- Gives the owner of an air gripper a place for an asset number, which his own fitters mark after delivery.
- The number has one line of six characters, 5 mm high and 3.5 mm apart.
- It sits on the flat front of the gripper's housing, an anodised aluminium face 38.1 mm wide over its lower 33 mm.
- It may stand out by 0.5 mm at most, since grippers work side by side.
- Sleeves and wiping cloths brush past it, so nothing may catch.
- Dry hall with a little dust, 10 to 40 °C.
- 300 a year, delivered blank.

Soft 1050 aluminium takes a stamp or an engraving point by hand and does not rust. At 0.3 mm thick it stays inside the 0.5 mm allowed. It is laser cut, which needs no die for 300 pieces.

Six characters take about 21 mm, so the plate is 26 mm long and leaves a margin at both ends. Its 13 mm of height leaves 4 mm above and below the line. Corners of 3 mm radius give a cloth no point to lift. There are no holes, so the whole face is free for marking and the back can be glued flat to the housing.

The model, in CadQuery:

```python
"""Name plate."""

import cadquery as cq

PLATE_W = 26
PLATE_H = 13
PLATE_R = 3
PLATE_T = 0.3

result = (
    cq.Workplane("XY")
    .rect(PLATE_W, PLATE_H)
    .extrude(PLATE_T)
    .edges("|Z")
    .fillet(PLATE_R)
)
```
